A servo drive needs an earth point in its front panel, where the installer fastens a ring terminal with an M4 screw; 20,000 are needed a year. Seen from the front and measured from the screw's axis, the panel's opening reaches 7.6 mm to the left, 6.6 mm to the right and 7.3 mm up and down, and the contact face should be flush with the panel. The part is held on the earthed heat sink, on a face that lies 4.5 mm left of the axis and looks left, with M3 threads 14 and 24 mm behind the panel, level with the axis. It must carry fault current until a 10 A fuse blows, and its thread must stand repeated tightening.

The terminal faces forward and the heat sink's face looks sideways, so an angle joins them. I stamp and bend it from 2 mm DC01 and plate it with zinc, because a bare steel contact would rust.

The front leg is 13 mm tall and 12.7 mm across, which leaves 0.4 mm or more to the panel's opening all round. The other leg runs 29 mm back, past both M3 screws, with 3.4 mm holes.

An M4 thread cut straight into 2 mm sheet would have fewer than three turns. A 5.5 mm hole takes a threaded rivet bush instead. The inner bend radius is 1 mm, so a bush of 7 mm just clears it: the radius ends 3.5 mm from the screw's axis. That leaves only 0.75 mm between the bend and the hole's edge, and bending would pull the hole oval, so it is pierced after the bend is made. The legs' free corners are rounded to 1.5 mm.

The model, in OpenSCAD:

```openscad
/*
Earth tab.

Seen from the front, X runs back from the panel's face, Y up and Z to the right; the M4 screw's axis lies at Y = 32, Z = 43.
*/

$fn = 96;
eps = 0.01;

FRONT_BASE = [38.5, 43.5];
EARTH_AT = [43, 32];
EARTH_TAB = [13, 12.7, 29];
EARTH_T = 2;
EARTH_SCREWS = [[14, 32], [24, 32]];
EARTH_BUSH_HOLE = 5.5;
CORNER_R = 1.5;

wide = EARTH_TAB[0];
long = EARTH_TAB[1];
leg = EARTH_TAB[2];
t = EARTH_T;
z0 = FRONT_BASE[0] - EARTH_T;  // across, the leg's outer face

function arc(centre, r, from, to, steps = 24) =
    [for (i = [0:steps])
        let (a = from + (to - from) * i / steps)
        centre + r * [cos(a), sin(a)]];

module rods(spots, diameter, z0, z1) {
    for (p = spots)
        translate([p[0], p[1], z0 - eps])
            cylinder(d = diameter, h = z1 - z0 + 2 * eps);
}

// What rounding takes off the two corners of a plate that ends at x = end.
module end_corners(end, z0, z1) {
    for (side = [0, 1])
        translate([end, EARTH_AT[1], z0 - eps])
            mirror([0, side, 0])
                translate([-CORNER_R, wide / 2 - CORNER_R, 0])
                    linear_extrude(z1 - z0 + 2 * eps)
                        difference() {
                            square(CORNER_R + eps);
                            circle(CORNER_R);
                        }
}

// Seen from the front panel: across, height.
module across() {
    rotate([0, -90, 0]) children();
}

module section() {
    bend = [1.5 * t, z0 + 1.5 * t];
    polygon(concat(
        [[leg, z0]],
        arc(bend, 1.5 * t, 270, 180),
        [[0, z0 + long], [t, z0 + long]],
        arc(bend, 0.5 * t, 180, 270),
        [[leg, z0 + t]]
    ));
}

difference() {
    translate([0, EARTH_AT[1] + wide / 2, 0])
        rotate([90, 0, 0])
            linear_extrude(wide)
                section();

    end_corners(leg, z0, z0 + t);
    across() end_corners(z0 + long, -t, 0);

    rods(EARTH_SCREWS, 3.4, z0, z0 + t);
    across() rods([EARTH_AT], EARTH_BUSH_HOLE, -t, 0);
}
```
